The fixed foot of a floor-mounted robot carries the turning column and lets its cables in. Sizes are in mm from the floor and the vertical axis; x is forward, y left.

- Floor plate: eight M20 at (±263, ±200) and (±200, ±263).
- Reducer: face at z = 170, spigot 340, 18 M16 on a 290 circle.
- Cable pipe, from below: 115 across, flange at z = 136, four M6 on a 140 circle.
- Closing sheet underneath: 562 across, 3 thick.
- Connector box: face at x = −335, M8 at y = ±226, z = 29 and 181. Cables enter here.
- Service box: face at y = −325, M8 at x = ±75, z = 50 and 140. The tool's lines enter here, at x = −30, z = 70.
- Pin of a swinging stop: 36 across, at x = −288, shoulder at z = 167. The stop swings 48° each way, and its head is 68 across.
- Studs turning overhead at radius 226 reach down to z = 220.
- Gauge pin for the axis's zero: 6 across, from above at (−89, −245). The column's underside turns at z = 276 there.
- Grease drain of the reducer: plug M16 × 1.5 on the left, at x = 0, z = 156.
- Lifting eyes: four M20 at (±266, ±266).
- Loads: 27 kN m tipping, 7.84 kN m about the axis.
- 2,000 a year.

Tipping loads the furthest floor screw with about 27,000,000 × 330 / 437,000 = 20 kN, which is little for an M20. Plain cast iron is therefore enough, and sand casting gives the hollow shape with its cable tunnel in one piece.

A slightly conical shell, 17 to 19 mm thick, leads the load from the reducer down to a foot 610 mm square and 36 mm thick. Four ribs run out to the corners, where the floor screws are.

The reducer's screws must not open a way for grease into the cable room. The deck is therefore thickened to 45 mm in a ring under them, and the 28 mm threads end blind with about 10 mm of iron below.

The rim stops at z = 200, which leaves 20 mm under the turning studs. A channel at the rear gives the stop its slanted end walls. The sole, the seats and the connector box's face are machined after casting; the service box's pad stays as cast.

The model, in build123d:

```python
"""Base."""

import math
from functools import cache
from typing import NamedTuple
from build123d import *

FRONT, BACK, LEFT, RIGHT, UP, DOWN = (Vector(v) for v in ((1, 0, 0), (-1, 0, 0), (0, 1, 0), (0, -1, 0), (0, 0, 1), (0, 0, -1)))
ORIGIN = Vector(0, 0, 0)
PITCH = {3: 0.5, 4: 0.7, 5: 0.8, 6: 1, 8: 1.25, 10: 1.5, 12: 1.75, 16: 2, 20: 2.5}
CLEAR = {3: 3.4, 4: 4.5, 5: 5.5, 6: 6.6, 8: 9, 10: 11, 12: 13.5, 16: 17.5, 20: 24}
DRAFT = 1.5
SLIP = 0.04
LEAD = 0.8
WIDE_FIT = 0.1
ZERO_PIN, ZERO_PLATE, ZERO_SCREWS = 6, (40, 16, 3), 30  # an axis is at zero when a gauge pin goes through the holes on both sides of its joint


class Holes(NamedTuple):
    """Like holes, drilled into the face that looks along normal."""
    normal: Vector
    points: list
    d: float
    depth: float
    kind: str = "clear"  # clear, tap, ream or spot (a flat-bottomed counterbore)
    through: bool = False
    pitch: float = 0


class Bore(NamedTuple):
    """A round seat with a flat floor, cut from a cored hole."""
    normal: Vector
    at: tuple
    d: float
    depth: float
    cored: float = 0
    lead: float = LEAD


class Land(NamedTuple):
    """A machined face: a ring (outer and inner diameter), or a square pad (length and width). It may carry a spigot (diameter, height).
    reach: the side that the tool comes from, where something stands over the face."""
    normal: Vector
    at: tuple
    outer: float
    inner: float = 0
    square: bool = False
    spigot: tuple = ()
    reach: tuple = ()


class Reducer(NamedTuple):
    """A two-stage cycloidal reducer. z = 0 is the mounting face of its case; the output looks along +z."""
    flange: float
    spigot: float
    output: float
    rear: float
    thick: float
    nose: float
    length: float
    case_bolts: tuple  # count, thread, circle
    output_bolts: tuple
    dowel_circle: float
    bore: float
    face_seal: int  # bore of the O-ring in the output face; it lies between the grease and every hole that leads outside
    seat: float = 28  # depth of the bore that the case sits in
    case_thread: float = 0  # depth of the threads for its bolts, if not 1.75 diameters
    case_tapped: bool = False
    through_bolted: bool = False
    outlet: float = 0  # radius at which old grease leaves the output face, opposite the dowel; it comes from behind the front bearing


def facing(normal, at=ORIGIN):
    return Plane(at, x_dir=LEFT - normal * normal.Y if abs(normal.X) > 0.01 else FRONT, z_dir=normal)


def ring(normal, at, circle, count, start=None, step=None):
    """Points on a bolt circle; half a step off the first axis unless start says otherwise. With a step, they stand in two like groups, half a turn apart."""
    first = 180 / count if start is None else start
    angles = [180 * (k % 2) + step * (k // 2) if step else 360 * k / count for k in range(count)]
    return [facing(normal, at).from_local_coords(polar(circle / 2, first + angle)) for angle in angles]


def polar(radius, angle):
    return radius * math.cos(math.radians(angle)), radius * math.sin(math.radians(angle))


def four(normal, at, u, v):
    return [facing(normal, at).from_local_coords((a * u, b * v)) for a, b in ((1, 1), (-1, 1), (-1, -1), (1, -1))]


def tapped(normal, points, size, depth, through=False, pitch=0):
    return Holes(normal, [Vector(p) for p in points], size, depth, "tap", through, pitch or PITCH[size])


def drilled(normal, points, d, depth, through=True):
    return Holes(normal, [Vector(p) for p in points], d, depth, "clear", through)


def reamed(normal, points, d, depth, through=False):
    return Holes(normal, [Vector(p) for p in points], d, depth, "ream", through)


def spotted(normal, points, d, depth):
    return Holes(normal, [Vector(p) for p in points], d, depth, "spot")


def bolt_ring(normal, at, bolts):
    """bolts: count, thread, circle, the angle of the first if it isn't half a step, and the step within a group."""
    return ring(normal, at, bolts[2], bolts[0], *bolts[3:])


def output_seat(reducer, normal, at, pilot, rim, cored):
    """Pilot bore and dowel hole for the carrier of a reducer, whose face lies at at."""
    mouth = Vector(at) + normal * pilot
    return [Land(normal, mouth, rim, cored), Bore(normal, mouth, reducer.output + WIDE_FIT, pilot, cored),
            reamed(normal, ring(normal, at, reducer.dowel_circle, 1, 0), DOWEL, DOWEL_DEPTH)]


def zero_screws(normal, at, turn):
    return tapped(normal, ring(normal, at, ZERO_SCREWS, 2, turn), 4, 8)


DOWEL = 8
DOWEL_DEPTH = 9
J1_REDUCER = Reducer(480, 420, 340, 25, 35, 86, 100, (24, 12, 452), (18, 16, 290, 0), 240, 142, 320, through_bolted=True)
J1_OUTPUT_Z = 170
BASE_HALF, BASE_FOOT, BASE_TOP, BASE_DECK, BASE_REAR = 305, 36, 200, 136, -335
BASE_DOME = [(0, 20), (282, 20), (272, 150, 60), (246, BASE_TOP, 14), (218, BASE_TOP), (216, 176), (0, 176)]
DECK_RING = 125  # underside of the ring in which the bolt holes of the J1 carrier end blind
BASE_ROOM = [(0, -1), (264, -1), (256, BASE_DECK + 4, 50), (172, BASE_DECK + 4, 8), (162, DECK_RING, 6), (128, DECK_RING, 6), (118, BASE_DECK + 4, 8), (86, BASE_DECK + 4), (84, BASE_DECK), (0, BASE_DECK)]
BASE_RIB = [(240, 20), (340, 20), (334, 70, 20), (286, 176, 20), (240, 184)]
NECK_HALF, NECK_WALL = 158, 18
BOX_HALF = 245
BOX_LOW = 10
ANCHORS = [(a * u, b * v, BASE_FOOT) for u, v in ((263, 200), (200, 263)) for a in (1, -1) for b in (1, -1)]  # two M20 at each corner
BASE_EYES = four(UP, (0, 0, BASE_FOOT), 266, 266)
BOX_MIDDLE = (BOX_LOW + BASE_TOP) / 2
BOX_SCREWS = (226, 76)
DOG_PIVOT = -288
DOG_Z = 167
DOG_SWING = 48
DOG_HEAD_R = 34
DOG_SHANK = (36, 40)
CHANNEL_HALF, CHANNEL_Z = 94, DOG_Z - 2
CHANNEL_APEX = DOG_PIVOT + DOG_HEAD_R / math.sin(math.radians(DOG_SWING))
CHANNEL_KNEE = CHANNEL_APEX - CHANNEL_HALF / math.tan(math.radians(DOG_SWING))
DOG_CHANNEL = [(CHANNEL_APEX, 0, 24), (CHANNEL_KNEE, CHANNEL_HALF, 10), (BASE_REAR - 5, CHANNEL_HALF), (BASE_REAR - 5, -CHANNEL_HALF), (CHANNEL_KNEE, -CHANNEL_HALF, 10)]
SERVICE_PAD_Y, SERVICE_BOLTS = -325, [(x, z) for x in (-75, 75) for z in (50, 140)]
SERVICE_PORT = (-30, 70, 60)  # x, z, diameter
PIPE_BOLTS = (4, 6, 140)
J1_DRAIN, J1_DRAIN_R = Vector(0, 258, 156), 72  # the grease leaves under the reducer
J1_ZERO_WAY, J1_ZERO_R, J1_ZERO_TOP = Vector(*polar(1, -110)), 261, 268
BASE_ZERO = (J1_ZERO_WAY, J1_ZERO_WAY * 274 + UP * 230, 0)
BASE_TAPS = [(BASE_REAR + 13, -BOX_HALF, z) for z in (48, 92)]
BASE_FLOOR, FLOOR_BOLTS = (562, 3, 9), (6, 5, 546, 30)  # diameter, thickness, depth of its recess: the slack of the harness lies on it
BASE_CUTS = [
    Land(DOWN, (0, 0, BASE_DECK), 170, 104),
    Bore(DOWN, ORIGIN, BASE_FLOOR[0] + 2, BASE_FLOOR[2], 524), tapped(DOWN, bolt_ring(DOWN, UP * BASE_FLOOR[2], FLOOR_BOLTS), 5, 12),
    tapped(UP, bolt_ring(UP, (0, 0, J1_OUTPUT_Z), J1_REDUCER.output_bolts), 16, 28),
    tapped(DOWN, bolt_ring(DOWN, (0, 0, BASE_DECK), PIPE_BOLTS), 6, 12),
    Bore(DOWN, (0, 0, BASE_DECK), 115 + SLIP, 3, 107, lead=2),
    drilled(DOWN, [(x, y, 0) for x, y, _ in ANCHORS], CLEAR[20], BASE_FOOT),
    *output_seat(J1_REDUCER, UP, (0, 0, J1_OUTPUT_Z), 6, 380, 107)[1:], Bore(UP, (0, 0, J1_OUTPUT_Z), 115 + SLIP, J1_OUTPUT_Z - BASE_DECK + 1, 107),
    spotted(UP, [UP * 10 + p for p in ANCHORS + BASE_EYES], 42, 12), tapped(UP, [p + DOWN * 2 for p in BASE_EYES], 20, BASE_FOOT - 2, through=True),
    Land(UP, (DOG_PIVOT, 0, DOG_Z), 58, 28), Bore(UP, (DOG_PIVOT, 0, DOG_Z), DOG_SHANK[0], DOG_SHANK[1] + 2, 28),
    Land(BACK, (BASE_REAR, 0, BASE_TOP / 2), 2 * BOX_HALF + 4, BASE_TOP + 10, square=True),
    tapped(BACK, four(BACK, (BASE_REAR, 0, BOX_MIDDLE), *BOX_SCREWS), 8, 16), reamed(UP, [J1_ZERO_WAY * J1_ZERO_R + UP * J1_ZERO_TOP], ZERO_PIN, 12), zero_screws(*BASE_ZERO),
    spotted(LEFT, [J1_DRAIN + LEFT * 16], 26, 16), drilled(LEFT, [J1_DRAIN], 14.5, J1_DRAIN.Y - J1_DRAIN_R - 5), tapped(LEFT, [J1_DRAIN], 16, 13, pitch=1.5),
    spotted(UP, [(0, J1_DRAIN_R, J1_OUTPUT_Z)], 18, J1_OUTPUT_Z - J1_DRAIN.Z + 8),
    tapped(RIGHT, [(x, SERVICE_PAD_Y, z) for x, z in SERVICE_BOLTS] + BASE_TAPS, 8, 16)]
CUT = Mode.SUBTRACT
SKETCH_PLANES = {"x": (Plane.YZ, FRONT), "y": (Plane.XZ, LEFT), "z": (Plane.XY, UP)}


def outline(points):
    """A sketch through points (u, v) or (u, v, corner radius)."""
    with BuildSketch() as sketch:
        Polygon(*[p[:2] for p in points], align=None)
        for u, v, radius in (p for p in points if len(p) > 2):
            fillet(sketch.vertices().sort_by_distance((u, v))[0], radius)
    return sketch.sketch


def disc(u, v, d):
    with BuildSketch() as sketch, Locations((u, v)):
        Circle(d / 2)
    return sketch.sketch


def oblong(u, v, width, height, radius=0):
    """A rectangle with round corners; a slot, where the radius is half its shorter side."""
    with BuildSketch() as sketch, Locations((u, v)):
        if 2 * radius == min(width, height):
            SlotOverall(max(width, height), min(width, height), rotation=90 * (height > width))
        elif radius:
            RectangleRounded(width, height, radius)
        else:
            Rectangle(width, height)
    return sketch.sketch


def slab(axis, sketch, start, end, edge=0, mode=Mode.ADD, ends=(0, -1), draft=0):
    """Extrudes a sketch along an axis, and rounds the edges of its ends."""
    plane, way = SKETCH_PLANES[axis]
    run = way * (end - start)
    foot = [face if face.normal_at().dot(run) > 0 else -face for face in (Pos(way * start) * (plane * sketch)).faces()]
    with BuildPart() as block:
        extrude(foot, run.length, dir=run.normalized(), taper=draft)
        if edge:
            levels = block.edges().group_by(Axis(ORIGIN, way))
            fillet([e for k in ends for e in levels[k]], edge)
    add(block.part, mode=mode)


def spun(normal, at, profile, mode=Mode.ADD):
    """Revolves a profile of (radius, height) about normal."""
    plane = facing(normal, at)
    revolve(Plane(at, x_dir=plane.x_dir, z_dir=-plane.y_dir) * outline(profile), Axis(at, normal), mode=mode)


def sleeve(outer, inner, start, end, mode=Mode.ADD, normal=UP, at=ORIGIN):
    spun(normal, at, [(inner / 2, start), (outer / 2, start), (outer / 2, end), (inner / 2, end)], mode)


def boss(normal, at, d, height):
    """A cast boss whose top lies at at."""
    spun(normal, at, [(0, 0), (d / 2, 0), (d / 2 + height / 8, -height), (0, -height)])


def zero_pad(mark, thick, low, high):
    """An upright flat for a zero plate of J1."""
    normal, at, _ = mark
    middle = at - normal * (thick / 2)
    slab("z", Pos(middle.X, middle.Y) * Rot(0, 0, math.degrees(math.atan2(normal.Y, normal.X))) * oblong(0, 0, thick, ZERO_PLATE[0] + 12, 5), low, high)


def blend(radius):
    """Fillets the last feature into what was there."""
    fillet(edges(Select.NEW), radius)


def drill_depth(holes):
    """How deep the drill's full diameter goes."""
    return holes.depth + (0 if holes.through else {"tap": 2 * holes.pitch, "ream": 1}.get(holes.kind, 0))


def drill_size(holes):
    return {"tap": round(holes.d - holes.pitch + 0.01, 1), "ream": round(holes.d - 0.2, 1)}.get(holes.kind, holes.d)


def drill(holes):
    r, core, deep = holes.d / 2, drill_size(holes) / 2, drill_depth(holes)
    profile = [(0, 0), (r, 0), (r, -holes.depth)]
    if holes.through or holes.kind == "spot":
        profile.append((0, -holes.depth))
    else:
        profile += [(core, -holes.depth), (core, -deep)] * (core < r) + [(0, -deep - core * math.tan(math.radians(20)))]
    with BuildPart() as tool:
        spun(holes.normal, ORIGIN, profile)
    with Locations(*holes.points):
        add(tool.part, mode=CUT)


def machine(cuts):
    """Cuts the seats and holes of a casting."""
    for cut in cuts:
        if isinstance(cut, Land) and cut.spigot:
            r, height = cut.spigot[0] / 2, cut.spigot[1]
            spun(cut.normal, cut.at, [(cut.inner / 2, 0), (r, 0), (r, height - LEAD), (r - LEAD, height), (cut.inner / 2, height)])
        elif isinstance(cut, Bore):
            r = cut.d / 2
            spun(cut.normal, cut.at, [(0, 0), (r + cut.lead, 0), *[(r, -cut.lead)] * (cut.lead > 0), (r, -cut.depth), (0, -cut.depth)], CUT)
        elif isinstance(cut, Holes):
            drill(cut)


@cache
def base_casting():
    with BuildPart() as base:
        slab("z", oblong(0, 0, 2 * BASE_HALF, 2 * BASE_HALF, 36), 0, BASE_FOOT, 5, ends=(-1,), draft=DRAFT)
        spun(UP, ORIGIN, BASE_DOME)
        blend(10)
        with BuildPart(mode=Mode.PRIVATE) as rib:
            slab("y", outline(BASE_RIB), -30, 30)
            slab("x", outline([(-22, 0), (22, 0), (17, BASE_TOP), (-17, BASE_TOP)]), 0, 400, mode=Mode.INTERSECT)
            fillet([e for side in (0, -1) for e in rib.faces().sort_by(Axis.Y)[side].edges()], 9)
        with PolarLocations(0, 4, 45):
            add(rib.part)
        blend(8)
        # cable tunnel to the connector box
        slab("x", oblong(0, BASE_TOP / 2, 2 * NECK_HALF, BASE_TOP - 4, 14), BASE_REAR + 5, -222)
        slab("x", oblong(0, BASE_TOP / 2, 2 * BOX_HALF, BASE_TOP, 14), BASE_REAR, BASE_REAR + 26)
        slab("y", oblong(0, 90, 186, 146, 16), SERVICE_PAD_Y, -240)
        blend(10)
        spun(UP, ORIGIN, BASE_ROOM, CUT)
        slab("x", oblong(0, 78, 2 * (NECK_HALF - NECK_WALL), 120, 16), BASE_REAR, -200, mode=CUT)
        slab("y", disc(*SERVICE_PORT), SERVICE_PAD_Y, -230, mode=CUT)
        sleeve(107, 0, BASE_DECK, BASE_TOP, CUT)
        # the channel of the J1 stop, and the seat of its pin
        slab("z", outline(DOG_CHANNEL), CHANNEL_Z, BASE_TOP + 5, 3, CUT, ends=(0,))
        boss(UP, (DOG_PIVOT, 0, DOG_Z), 54, 8)
        boss(DOWN, (DOG_PIVOT, 0, DOG_Z - DOG_SHANK[1] - 1), 64, 16)
        sleeve(28, 0, DOG_Z - DOG_SHANK[1] - 1, DOG_Z, CUT, at=(DOG_PIVOT, 0, 0))
        zero_pad(BASE_ZERO, 28, BASE_DECK + 8, J1_ZERO_TOP)
    return base.part


casting = base_casting()
cuts = BASE_CUTS

with BuildPart() as part:
    add(casting)
    machine(cuts)

result = part.part
```
